In a toy's open battery holder this piece is both the contact for an AA cell's positive pip and the fastener that holds what lies beneath it. It passes through a 2.6 mm hole in a plastic end wall, 1.0 mm thick at the bottom of an outside recess 7.6 mm wide and 0.4 mm deep, and clamps 0.5 mm of metal and padding on the inside: a lead's tag in one place, and in the other a switch blade with a 2.6 mm hole that a child turns by hand and that must stay where it is put. Nothing may stand out of the recess; the cell presses with 4 to 6 N, up to 2.2 A flows, the blade can push sideways with 87 N, and 60,000 are used a year.

One piece has to conduct, rivet and act as a pivot, so I make it as a tubular eyelet in C260 brass, cold headed. This brass is ductile enough to be split and spread when it is set.

The tube is 2.5 mm outside and 1.7 mm inside, an easy fit in the 2.6 mm holes. Its section of 2.6 mm² sees 87 / 2.6 = 33 MPa from the blade, which is low for brass.

The head is 4.6 mm wide and 0.5 mm thick, with a sloping rim. It spreads the clamping over the tag or blade and gives the cell's pip a broad face.

The grip is 1.5 mm: 1.0 mm of wall and 0.5 mm of stack. Beyond it the tube splits into a star of six petals, 5.6 mm across and 0.35 mm thick, which stays just inside the 0.4 mm recess. The clinch also gives the blade its friction; how much is to be tested.

The part in CadQuery (millimetres):

```python
"""Plus eyelet."""

import cadquery as cq

END_T = 1.4
RECESS_DEPTH = 0.4
EYELET_D = 2.5
EYELET_BORE = 1.7
HEAD_D, HEAD_H, STAR_D, STAR_T, PETAL_W, PETALS = 4.6, 0.5, 5.6, 0.35, 1.3, 6
BLADE_T = 0.5
PLUS_STACK = BLADE_T            # what lies between the end wall and an eyelet's head


def eyelet_grip(stack):
    return stack + END_T - RECESS_DEPTH


def eyelet_section(length):
    """Head on z = 0, tube below it."""
    return [(EYELET_BORE / 2, -length), (EYELET_D / 2, -length), (EYELET_D / 2, 0), (HEAD_D / 2, 0), (HEAD_D / 2, HEAD_H / 2), (HEAD_D / 2 - 0.6, HEAD_H), (EYELET_BORE / 2, HEAD_H)]


stack = PLUS_STACK

grip = eyelet_grip(stack)
eyelet = (
    cq.Workplane("XZ")
    .polyline(eyelet_section(grip))
    .close()
    .revolve(360, (0, 0, 0), (0, 1, 0))
)

base = cq.Workplane("XY").workplane(offset=-grip)
petal = base.rect(STAR_D, PETAL_W, centered=(False, True)).extrude(-STAR_T)
petals = petal
for i in range(1, PETALS):
    petals = petals.union(petal.rotate((0, 0, 0), (0, 0, 1), i * 360 / PETALS))

star = (
    base.circle(STAR_D / 2)
    .circle(EYELET_BORE / 2)
    .extrude(-STAR_T)
    .intersect(petals)
)

result = eyelet.union(star)
```
